- Protects the encoder on the back of a motor and carries its cable socket.
- Datum: the rear shield's back face and the motor's axis; distances run rearward.
- Shield: centring ring 73.5 mm outside, 3.5 mm high; M4 threads on a 70 mm square, each in a pad 0.8 mm high on which the cover stops. A gasket fills the rest.
- Inside: a 66 mm round board at 8 to 9.6 mm, with a cap on it that ends at 27.2 mm. Eight leads need about 15 mm behind that.
- Socket: faces up; flange 37.5 mm square with a 0.8 mm gasket, M3 screws on a 30 mm square. It reaches 12 mm below the flange's seat within 26 mm diameter, and 24.2 mm above it with its cap on.
- Room: 85 mm behind the shield, 90 mm above the axis.
- Dust, oil mist, up to 110 °C.
- 3,000 a year.

The socket needs a flat seat and threads on the side of what is otherwise a cup. Die casting in A380 gives both in one piece; a slide in the die opens the socket's hole.

The cup has a 74 mm bore over the centring ring and is 51.4 mm long. With its 3 mm floor this leaves 21 mm behind the encoder's cap for the leads.

The pad is 38 mm square and stands 54.3 mm above the axis. The socket's back then ends 10 mm above the board's edge, and its cap at 79.3 mm. Inside the pad, the slide's core leaves a boss round each M3 thread and 3 mm walls between them.

The foot is 82 mm square and 7.2 mm thick, with four 4.5 mm holes. Only foot and pad are milled, because gaskets seal there. Twenty fins, 3.1 mm thick, run along the sides and the bottom. Cup and fins taper toward the closed end, so the casting leaves the die.

CAD program (CadQuery, mm):

```python
"""Encoder cover.

Origin: on the motor's axis, in the foot's milled face, 0.8 mm behind the rear shield's back. z points toward the motor, so the cover lies at negative z; y is up.
"""

import math
import cadquery as cq

TAP_DRILL = {3: 2.5, 4: 3.3, 5: 4.2, 8: 6.8}
STOCK = 0.5
DRAFT = 1.3
CAST_R = 1.5
GASKET_GAP = 0.8
COVER_D, COVER_L, COVER_WALL, COVER_BORE, COVER_DRAFT, CUP_DRAFT = 80.2, 51.4, 3, 74, 0.7, 1.2
DISH_D, DISH_DEEP = 68, 0.6
FOOT, FOOT_T, FOOT_R, FOOT_SCREWS, FOOT_HOLE = 82, 7.2, 7.5, 70, 4.5
FIN_T, FIN_PITCH, FIN_END_R, PAD_BLEND, FOOT_EDGE_R = 3.1, 6.4, 0.7, 1.5, 0.6
SIDE_FIN, BOTTOM_FIN = (42.4, 40.8), (40.8, 39.8)  # length, tip's distance from the axis
SIDE_FINS, BOTTOM_FINS = (-3, -2, -1, 1, 2, 3, 4), (-4, -3, -2, 2, 3, 4)  # in pitches from the middle
PAD, PAD_TOP, PAD_R, PAD_AT = 38, 54.3, 3, -23
PAD_WALL, PAD_TAP, PAD_DRILL = 3, 7.5, 9.5
PAD_Z = PAD_AT + GASKET_GAP
SOCKET_SCREWS = 30


def polar(r, angle):
    return r * math.cos(math.radians(angle)), r * math.sin(math.radians(angle))


def turned(points, angle):
    """Corners (x, y) or (x, y, radius), turned about the origin."""
    c, s = polar(1, angle)
    return [(x * c - y * s, x * s + y * c, *radius) for x, y, *radius in points]


def lean(depth, draft):
    return depth * math.tan(math.radians(draft))


def outline(corners, plane="XY", origin=(0, 0, 0)):
    """A closed wire through corners (x, y) or (x, y, radius)."""
    sketch = cq.Workplane(plane, origin=origin)
    points = [cq.Vector(c[0], c[1]) for c in corners]
    for i, (corner, point) in enumerate(zip(corners, points)):
        radius = corner[2] if len(corner) > 2 else 0
        start = point
        if radius:
            back = (points[i - 1] - point).normalized()
            ahead = (points[(i + 1) % len(points)] - point).normalized()
            half = back.getAngle(ahead) / 2
            start = point + back * (radius / math.tan(half))
            end = point + ahead * (radius / math.tan(half))
            middle = point + (back + ahead).normalized() * (radius / math.sin(half) - radius)
        sketch = sketch.lineTo(start.x, start.y) if i else sketch.moveTo(start.x, start.y)
        if radius:
            sketch = sketch.threePointArc((middle.x, middle.y), (end.x, end.y))
    return sketch.close()


def spin(profile):
    """Revolves corners (r, z) or (r, z, radius) about z."""
    return outline(profile, "XZ").revolve(360, (0, 0, 0), (0, 1, 0))


def tapped(thread, thread_depth, depth):
    """The room of a blind hole that runs down from z = 0 and ends in the drill's point."""
    r = TAP_DRILL[thread] / 2
    return spin([(0, 0), (thread / 2, 0), (thread / 2, -thread_depth), (r, -thread_depth), (r, -depth), (0, -depth - lean(r, 20))])


def square_of(pitch):
    return [(x * pitch / 2, y * pitch / 2) for x, y in ((1, 1), (-1, 1), (-1, -1), (1, -1))]


COVER_PARTING = PAD_Z + PAD / 2


def cover_room():
    bottom = COVER_WALL + DISH_DEEP - COVER_L
    return spin([(0, STOCK), (COVER_BORE / 2, STOCK), (COVER_BORE / 2 - lean(-bottom, DRAFT), bottom, CAST_R), (0, bottom)])


def pad_core():
    """The room that the die's slide leaves in the socket's pad, between the four screws' bosses."""
    sections = []
    for y, inset in ((PAD_TOP + STOCK, 0), (COVER_BORE / 2 - 9, 0.7)):
        side, boss = PAD / 2 - PAD_WALL - inset, SOCKET_SCREWS / 2 - PAD_WALL - inset
        corner = [(side, boss, 1), (boss, boss, PAD_WALL - 0.5), (boss, side, 1)]
        sections.append(outline([c for k in range(4) for c in turned(corner, 90 * k)], "XZ", (0, y, PAD_Z)).val())
    return cq.Workplane(obj=cq.Solid.makeLoft(sections))


def foot_outline(z, inset):
    return outline([(x, y, FOOT_R) for x, y in square_of(FOOT - 2 * inset)], origin=(0, 0, z)).val()


def fin_outline(offset, reach, inset, z):
    t, tip = FIN_T / 2 - inset, reach - 2 * inset
    root = math.sqrt((COVER_D / 2 - 2) ** 2 - (abs(offset) + FIN_T / 2) ** 2)
    return outline([(root, offset - t), (tip, offset - t, 0.8), (tip, offset + t, 0.8), (root, offset + t)], origin=(0, 0, z)).val()


def cover_cup():
    """The cup, with the socket's pad blended into it."""
    r, end = COVER_D / 2, -COVER_L
    w, slim, back = PAD / 2 + 0.3, PAD / 2 + 0.3 - lean(PAD, COVER_DRAFT), PAD_Z - PAD / 2
    cup = spin([(0, COVER_PARTING), (r + lean(FOOT_T + COVER_PARTING, CUP_DRAFT), COVER_PARTING), (r - lean(COVER_L - FOOT_T, CUP_DRAFT), end, 1), (DISH_D / 2 + 0.3, end), (DISH_D / 2, end + DISH_DEEP), (0, end + DISH_DEEP)])
    pad = outline(
        [(w, COVER_PARTING), (-w, COVER_PARTING), (-slim, back, PAD_R), (slim, back, PAD_R)], "XZ", (0, r - 12, 0)
    ).extrude(-(PAD_TOP + STOCK - r + 12))
    # the seam where the pad meets the cup's wall
    seam = cq.selectors.BoxSelector((-w, r - 10, back - 1), (w, r + 1, COVER_PARTING - 1))
    return cup.union(pad).edges(seam).fillet(PAD_BLEND)


def fin(offset, length, reach):
    """From inside the foot to its rounded end; it stands out along +x."""
    blade = cq.Solid.makeLoft([
        fin_outline(offset, reach, 0, 1 - FOOT_T),
        fin_outline(offset, reach, lean(length - FOOT_T, COVER_DRAFT + 0.1), -length),
    ])
    return cq.Workplane(obj=blade).faces("<Z").edges("not <X").fillet(FIN_END_R)


def cover_casting():
    foot = cq.Solid.makeLoft([
        foot_outline(-FOOT_T, lean(FOOT_T + COVER_PARTING, 2 * DRAFT)),
        foot_outline(COVER_PARTING, 0),
        foot_outline(STOCK, lean(STOCK - COVER_PARTING, 2 * DRAFT)),
    ], True)
    casting = cq.Workplane(obj=foot).faces("<Z").edges().fillet(FOOT_EDGE_R).union(cover_cup())
    for angle, sense, places, size in ((0, 1, SIDE_FINS, SIDE_FIN), (180, -1, SIDE_FINS, SIDE_FIN), (270, 1, BOTTOM_FINS, BOTTOM_FIN)):
        fins = cq.Workplane().newObject([fin(sense * k * FIN_PITCH, *size).val() for k in places])
        casting = casting.union(fins.rotate((0, 0, 0), (0, 0, 1), angle))
    return casting.cut(cover_room()).cut(pad_core())


# the foot's face and the pad's face are milled
milled = cq.Workplane("XY").rect(2 * FOOT, 2 * PAD_TOP).extrude(-2 * COVER_L)
cover = cover_casting().intersect(milled)
cover = cover.pushPoints(square_of(FOOT_SCREWS)).hole(FOOT_HOLE, FOOT_T)

socket_hole = tapped(3, PAD_TAP, PAD_DRILL).rotate((0, 0, 0), (1, 0, 0), -90)
for x, z in square_of(SOCKET_SCREWS):
    cover = cover.cut(socket_hole.translate((x, PAD_TOP, PAD_Z + z)))

result = cover
```
